- Front leg of a 245 g quadcopter; it also closes the underside of the motor pod and houses a lamp and an antenna.
- Datum: motor axis on the pod's underside; x outward along the arm, z up (mm).
- Ground: z -32.4.
- Pod recess: 1.0 deep, radius 7.76 about the axis, with a neck from y -7.76 to -0.64 running inboard to a slanting seam 18 to 21 from the axis.
- Outside the recess the pod's underside is at z 0, with a ledge out to x 9.2 that the leg's top edge stands under.
- The pod's post, Ø3.0 with a screw hole, comes down at (5.3, 0) to z -29.1. Beside it a 0.9 web, about 5.5 long in x, reaches down to z -10.
- Lamp board, 7 x 3.6, lies inside the pod at (1.2, 3.9), z 1.0, and shines down; its lens is 6.8 x 3.6 x 1.0.
- Antenna strip, 2.4 x 0.4 x 22, stands upright; nothing may screen it.
- Landing: 12 N at the tip, from any side.
- Outdoors, 0 to 40 °C. Needed: 100,000 a year.

The antenna rules out metal, so the leg is a hollow PC-ABS moulding in one piece with the pod's cover. The cover is a 1.0 mm plate that fills the recess with about 0.15 mm round its edge.

The leg tapers from 7.6 x 11.6 mm to 5.9 x 9.4 mm, which gives draft inside and out and a wide flat wall for the antenna. With 0.9 mm walls, 12 N sideways at the tip makes 12 x 32.4 = 390 N mm at the top. With its bowed front and cut corners the section there has a modulus of about 52 mm³ the weak way, along x, so the stress is 390 / 52 = 7.5 MPa; PC-ABS yields at about 50.

The pod's web bears on both walls near the top, and the post reaches the floor of the leg 29.1 mm down. A single screw through that floor therefore holds leg and cover to the pod. The lens sits in a pocket under the floor, 1.3 mm up from the ground so that it doesn't scrape, and the same screw passes through it. Two windows beside the screw hole let the light through. A small hollow curve blends the leg into the plate.

The model, in CadQuery:

```python
"""Right leg. x and y run from the arm's pivot, so the motor axis stands at (76.5, 5.1); z is the brief's."""

import math
import cadquery as cq

WALL = 1.0
THIN = 0.9
PLAY = 0.2
DRAFT = 0.75
SMALL_CLEAR = 1.6
LEDGE_TOP = 32.2

REACH = 76.5  # pivot to motor
SEAM = 55.4  # where the pod begins, at the outer face
FOOT = LEDGE_TOP + PLAY  # how far the leg hangs down
FOOT_X = 5.3  # its place beyond the motor
INNER = -3.6
OUTER = 5.4
SEAM_SLANT = 3.2
POD_R = 8.7
POD_Y = INNER + POD_R
LEG_TOP, LEG_TIP = (7.4, 11.6), (5.8, 9.4)
LEG_BLEND, LEG_SEAM = 0.9, (2.1, 0.12)  # the seam down each side: from the leg's inboard face, and its depth
LENS, LENS_SUNK = (6.8, 3.6), 1.3

LEG_X = REACH + FOOT_X
POST_TIP = LENS_SUNK + 2 * WALL - FOOT


def slope(degrees):
    return math.tan(math.radians(degrees))


def outline(corners, level=0.0, inset=0.0):
    """The closed wire through corners with their radii, at height level, moved inward by inset."""
    if sum(a[0] * b[1] - b[0] * a[1] for a, b in zip(corners, corners[1:] + corners[:1])) < 0:
        corners = corners[::-1]
    spots, bends = [cq.Vector(c[0], c[1], level) for c in corners], []
    for k, (spot, corner) in enumerate(zip(spots, corners)):
        come = (spot - spots[k - 1]).normalized()
        go = (spots[(k + 1) % len(spots)] - spot).normalized()
        turn = math.atan2(come.cross(go).z, come.dot(go))
        spot = spot + cq.Vector(-come.y - go.y, come.x + go.x, 0) * (inset / (1 + come.dot(go)))
        radius = max(corner[2] - inset * math.copysign(1, turn), 0.2) if len(corner) > 2 else 0
        run = radius * math.tan(abs(turn) / 2)
        middle = None
        if radius:
            middle = spot + (go - come).normalized() * (radius * (1 / math.cos(turn / 2) - 1))
        bends.append((spot - come * run, middle, spot + go * run))
    edges = []
    for (start, middle, end), following in zip(bends, bends[1:] + bends[:1]):
        if middle is not None:
            edges.append(cq.Edge.makeThreePointArc(start, middle, end))
        if (following[0] - end).Length > 1e-6:
            edges.append(cq.Edge.makeLine(end, following[0]))
    return cq.Wire.assembleEdges(edges)


def through(sections):
    """The ruled solid through sections (corners, level, inset)."""
    return cq.Workplane(obj=cq.Solid.makeLoft([outline(*section) for section in sections], True))


def past_seam(shift=0.0):
    seam_x = lambda y: SEAM + SEAM_SLANT * (OUTER - y) / (OUTER - INNER) + shift
    corners = [(seam_x(-15), -15), (120, -15), (120, 25), (seam_x(25), 25)]
    return through([(corners, -6, -0.1), (corners, 20, -0.1 + 26 * slope(DRAFT))])


def pod(height):
    """The inside of the pod's plan, extruded from z = 0."""
    blend = 50
    run = POD_R * slope(blend / 2)
    plan = [
        (SEAM - 6, INNER),
        (REACH + POD_R, INNER, POD_R),
        (REACH + POD_R, POD_Y + POD_R, POD_R),
        (REACH - run, POD_Y + POD_R, POD_R),
        (REACH - run - (POD_Y + POD_R - OUTER) / slope(blend), OUTER, 9),
        (SEAM - 6, OUTER),
    ]
    return cq.Workplane("XY").add(outline(plan, inset=WALL + 0.1)).toPending().extrude(height)


def leg_section(size):
    """The leg's section: flat behind, bowed in front, with chamfered sides."""
    long, wide = size[0] / 2, size[1] / 2
    half = [(long + 0.5, 0, 9), (long - 0.9, wide, 1.1), (1.3 - long, wide, 1.1), (-long, wide - 1.3, 1.1)]
    other = [(u, -v, r) for u, v, r in reversed(half[1:])]
    return [(LEG_X + u, POD_Y + v, r) for u, v, r in half + other]


def leg_skin(wall=0.0, top=0.0, low=-FOOT):
    size = lambda z: tuple(a + (b - a) * min(z, 0.3) / -FOOT for a, b in zip(LEG_TOP, LEG_TIP))
    section = lambda z: leg_section(size(z))
    if wall:
        tip = [(section(low), low, wall)]
    else:
        tip = [(section(low), low, 0.4), (section(low + 0.4), low + 0.4, 0)]
    return through([*tip, (section(top), top, wall)])


def leg_blend():
    """The hollow curve in which the leg runs out into the cover."""
    steps = ((1.6, -0.25), (0.5, 0.1), (0.15, 0.45), (-0.05, 1))
    return through([(leg_section(LEG_TOP), -LEG_BLEND * down, -LEG_BLEND * out) for down, out in steps])


def leg_seam(s):
    back, deep = LEG_SEAM
    notch = lambda size: [
        (LEG_X - size[0] / 2 + back + u, POD_Y + s * (size[1] / 2 + v))
        for u, v in ((0, -deep), (3 * deep, deep), (-3 * deep, deep))
    ]
    return through([(notch(LEG_TIP), -FOOT, 0), (notch(LEG_TOP), -LEG_BLEND, 0)])


plate = pod(WALL).intersect(past_seam(0.1))
leg = leg_skin().cut(leg_seam(1)).cut(leg_seam(-1))
blend = leg_blend().intersect(pod(-2))

# the lens lies across the leg
lens_pocket = (
    cq.Workplane("XY", origin=(LEG_X, POD_Y, -FOOT - 1))
    .placeSketch(cq.Sketch().rect(LENS[1] + 0.2, LENS[0] + 0.2).vertices().fillet(0.9))
    .extrude(POST_TIP - WALL + FOOT + 1)
)
tip = cq.Workplane("XY", origin=(LEG_X, POD_Y, -FOOT))
through_tip = POST_TIP + 0.1 + FOOT
screw_hole = tip.circle(SMALL_CLEAR / 2).extrude(through_tip)
light_windows = (
    tip.rarray(1, 4.8, 1, 2)
    .rect(2, 1.2)
    .extrude(through_tip)
    .edges("|Z")
    .fillet(0.4)
)

result = (
    plate.union(leg)
    .union(blend)
    .cut(leg_skin(THIN, WALL + 0.5, POST_TIP))
    .cut(lens_pocket)
    .cut(screw_hole)
    .cut(light_windows)
)
```
